A driverless tractor has a black shield set into its nose. A light V-shaped band on the shield gives the machine its face and has to read clearly from a distance.

Seen from the front, with x from the centreline and z from the floor:
- The shield's face is curved; from the middle to x = ±260 it falls back about 80 mm. It lies 16.6 mm below the surrounding skin, and nothing may stand out past that skin.
- Leave free a 16 mm camera at (0, 1470), and the radar's frame, whose top is at z = 922.
- The lamps' inner edges run through (±292, 1357), (±229, 1335), (±162, 1270) and (±123, 1186).
- Two coloured inserts begin at x = ±111 below z = 1138.
- The shield's opening ends at z = 1501.

It carries no load, but meets sun, mud and wash-down. Ten a year.

The band has to stand out from the shield, yet stay under the skin, with 16.6 mm to share. I make it 12 mm thick, so its front lies 4.5 mm below the skin and still throws a clear edge.

Thick ABS sheet is vacuum-formed to the shield's curve and trimmed on the router. A thin shell would need side walls formed all round and a rim to glue; the solid sheet gets its edge from the cutter and offers its whole back to the adhesive. It needs no screws, and paint gives it its light grey.

The outline is symmetric, from z = 943 to 1,489. Its top dips to 1,440 in the middle, which leaves 22 mm under the camera's opening. The arms run above the lamps and the stem between the inserts. It ends 21 mm above the radar's frame. Corners are rounded at 32 mm, which the router cuts in one pass.

The model, in CadQuery:

```python
"""Trim. The solid's x is the brief's x, its y is the height above the floor (the brief's z), and its z points forward out of the nose.
The net keeps the brief's x and z, with the nose toward -y."""

import math
import cadquery as cq

NET = [
    [(0, -1740, 1712), (0, -1890, 1680), (0, -2020, 1636), (0, -2062, 1560), (0, -2070, 1530), (0, -2071, 1490), (0, -2071, 1440), (0, -2070, 1380), (0, -2067, 1320), (0, -2062, 1240), (0, -2052, 1100), (0, -2042, 850), (0, -2054, 560)],
    [(0, -1720, 1717), (90, -1865, 1683), (160, -2002, 1635), (180, -2045, 1560), (182, -2052, 1530), (182, -2053, 1490), (182, -2053, 1440), (180, -2052, 1380), (175, -2050, 1320), (168, -2046, 1240), (160, -2040, 1100), (165, -2038, 850), (170, -2052, 560)],
    [(0, -1675, 1726), (165, -1790, 1690), (295, -1905, 1636), (325, -1935, 1558), (330, -1940, 1528), (331, -1940, 1490), (330, -1940, 1440), (326, -1940, 1380), (316, -1942, 1320), (304, -1946, 1240), (290, -1955, 1100), (290, -1965, 850), (285, -1975, 560)],
    [(0, -1600, 1740), (205, -1675, 1710), (355, -1730, 1655), (385, -1745, 1564), (391, -1748, 1522), (391, -1750, 1486), (389, -1752, 1430), (380, -1756, 1365), (362, -1764, 1310), (346, -1776, 1235), (336, -1795, 1110), (332, -1815, 860), (322, -1825, 560)],
    [(0, -1480, 1758), (225, -1520, 1737), (382, -1545, 1680), (415, -1560, 1578), (423, -1560, 1528), (402, -1560, 1510), (424, -1560, 1435), (420, -1560, 1385), (398, -1560, 1355), (348, -1560, 1275), (345, -1560, 1180), (335, -1560, 900), (320, -1560, 560)],
    [(0, -1300, 1772), (240, -1315, 1755), (400, -1325, 1695), (435, -1330, 1592), (444, -1330, 1550), (416, -1330, 1533), (449, -1330, 1487), (451, -1330, 1448), (426, -1330, 1422), (330, -1330, 1337), (338, -1330, 1260), (322, -1330, 920), (312, -1330, 560)],
    [(0, -1050, 1780), (245, -1050, 1762), (405, -1050, 1700), (440, -1050, 1597), (448, -1050, 1557), (444, -1050, 1535), (456, -1050, 1497), (457, -1050, 1462), (431, -1050, 1435), (330, -1050, 1347), (338, -1050, 1270), (322, -1050, 920), (312, -1050, 560)],
    [(0, -780, 1754), (245, -780, 1736), (405, -780, 1675), (440, -780, 1570), (449, -780, 1535), (455, -780, 1505), (461, -780, 1470), (462, -780, 1435), (436, -790, 1405), (332, -810, 1312), (336, -820, 1230), (322, -820, 910), (312, -820, 560)],
    [(0, -545, 1717), (240, -545, 1699), (395, -545, 1644), (440, -545, 1545), (455, -545, 1505), (466, -550, 1465), (474, -560, 1410), (476, -570, 1355), (452, -580, 1315), (350, -600, 1215), (338, -610, 1125), (324, -620, 900), (314, -620, 560)],
    [(0, -380, 1688), (230, -380, 1671), (380, -380, 1620), (435, -380, 1515), (462, -380, 1465), (488, -388, 1422), (508, -405, 1350), (514, -430, 1245), (496, -432, 1190), (440, -425, 1120), (420, -405, 1030), (410, -390, 850), (410, -390, 520)],
    [(0, -220, 1662), (220, -220, 1648), (360, -220, 1600), (430, -220, 1480), (490, -225, 1425), (570, -240, 1408), (650, -270, 1355), (690, -290, 1235), (700, -290, 1145), (705, -280, 1055), (705, -262, 950), (700, -250, 780), (690, -250, 520)],
    [(0, -70, 1650), (210, -70, 1638), (350, -70, 1590), (430, -70, 1465), (510, -70, 1415), (640, -80, 1416), (750, -110, 1365), (820, -130, 1240), (840, -135, 1140), (848, -135, 1050), (845, -135, 950), (830, -135, 780), (800, -135, 520)],
    [(0, 130, 1668), (220, 130, 1655), (370, 130, 1605), (450, 130, 1480), (530, 130, 1422), (660, 130, 1420), (780, 120, 1372), (850, 100, 1260), (872, 90, 1160), (880, 80, 1060), (878, 70, 950), (864, 60, 780), (835, 50, 520)],
    [(0, 400, 1712), (250, 400, 1697), (420, 400, 1645), (510, 400, 1535), (590, 400, 1480), (700, 400, 1462), (810, 400, 1410), (878, 395, 1310), (905, 380, 1200), (916, 360, 1080), (916, 340, 950), (906, 310, 780), (880, 280, 520)],
    [(0, 680, 1752), (280, 680, 1736), (460, 680, 1680), (555, 680, 1580), (640, 680, 1545), (740, 680, 1528), (845, 680, 1478), (908, 680, 1385), (938, 680, 1280), (946, 670, 1150), (946, 660, 1000), (940, 640, 800), (925, 620, 520)],
    [(0, 960, 1726), (290, 960, 1714), (470, 960, 1672), (565, 960, 1595), (650, 960, 1580), (750, 960, 1568), (852, 960, 1520), (912, 960, 1430), (940, 960, 1330), (948, 960, 1200), (948, 960, 1030), (945, 960, 820), (935, 960, 520)],
    [(0, 1220, 1697), (290, 1215, 1688), (470, 1205, 1655), (565, 1200, 1590), (650, 1200, 1575), (750, 1200, 1562), (847, 1200, 1514), (907, 1200, 1422), (934, 1200, 1320), (942, 1200, 1190), (944, 1200, 1020), (942, 1200, 820), (935, 1200, 520)],
    [(0, 1400, 1682), (290, 1375, 1670), (470, 1340, 1630), (565, 1350, 1540), (650, 1360, 1512), (750, 1360, 1498), (840, 1360, 1455), (898, 1360, 1378), (923, 1360, 1285), (932, 1360, 1160), (935, 1360, 1000), (935, 1360, 810), (930, 1360, 520)],
    [(0, 1440, 1560), (290, 1435, 1550), (470, 1440, 1515), (565, 1480, 1445), (650, 1495, 1420), (745, 1495, 1405), (830, 1495, 1370), (885, 1495, 1310), (908, 1495, 1225), (918, 1495, 1110), (922, 1495, 970), (922, 1495, 800), (920, 1495, 520)],
    [(0, 1710, 1340), (290, 1710, 1328), (470, 1710, 1300), (565, 1710, 1270), (650, 1710, 1258), (735, 1708, 1246), (810, 1700, 1222), (858, 1690, 1175), (882, 1680, 1105), (894, 1680, 1020), (900, 1680, 920), (902, 1680, 780), (902, 1680, 520)],
]
WALL = 3.5
BOND = 0.1
BEVEL = 13
SHIELD_DEPTH = BEVEL + WALL + BOND
TRIM_EDGE = [(0, 1440), (80, 1440), (120, 1472), (228, 1490), (268, 1468), (260, 1378), (172, 1318), (110, 1240), (96, 1130), (78, 975), (48, 943), (0, 943)]
TRIM_THICK = 12


def net_point(i, j):
    """The net runs on as its mirror image across the centre plane."""
    x, y, z = NET[abs(i)][j]
    return -x if i < 0 else x, y, z


def skin(u, v):
    """The cubic B-spline surface over the net: u counts the ribs, v the points down a rib."""
    blend = lambda t: ((1 - t) ** 3, 3 * t ** 3 - 6 * t * t + 4, 3 * (t + t * t - t ** 3) + 1, t ** 3)
    i, j = math.floor(u), math.floor(v)
    weights = [a * b / 36 for a in blend(u - i) for b in blend(v - j)]
    cell = [net_point(i + a, j + b) for a in range(-1, 3) for b in range(-1, 3)]
    return cq.Vector(*(sum(w * p for w, p in zip(weights, axis)) for axis in zip(*cell)))


def under(u, v, depth, h=1e-4):
    """The point that lies depth below the surface."""
    at = skin(u, v)
    du = (skin(u + h, v) - at) / h
    dv = (skin(u, v + h) - at) / h
    return at + du.cross(dv).normalized() * depth


def symmetric(half):
    """A flat outline from its half."""
    return [p for p in half if p[0]] + [(-x, y) for x, y in half[::-1] if x]


def spread(first, last, count):
    return [first + (last - first) * k / count for k in range(count + 1)]


def sheet(frame, us, vs, depth, thick):
    """A wall of even thickness under the surface, lofted rib by rib, in the frame of its panel."""
    parameters = list(range(len(vs)))
    ribs = []
    for u in us:
        outer, inner = ([frame.toLocalCoords(under(u, v, d)) for v in vs] for d in (depth, depth + thick))
        ribs.append(cq.Wire.assembleEdges([
            cq.Edge.makeSpline(outer, parameters=parameters),
            cq.Edge.makeLine(outer[-1], inner[-1]),
            cq.Edge.makeSpline(inner[::-1], parameters=parameters),
            cq.Edge.makeLine(inner[0], outer[0]),
        ]))
    return cq.Solid.makeLoft(ribs)


# The frame of a panel: z is its draw, and x runs along its length.
FRONT = cq.Plane(origin=(0, -2070, 0), xDir=(1, 0, 0), normal=(0, -1, 0))

blank = sheet(FRONT, spread(-2, 2, 28), spread(4.2, 10.9, 28), SHIELD_DEPTH - BOND - TRIM_THICK, TRIM_THICK)

outline = symmetric(TRIM_EDGE)
edge = cq.Sketch().polygon(outline + outline[:1]).vertices().fillet(32)

result = cq.Workplane(obj=blank).intersect(
    cq.Workplane("XY").placeSketch(edge).extrude(900, both=True)
)
```
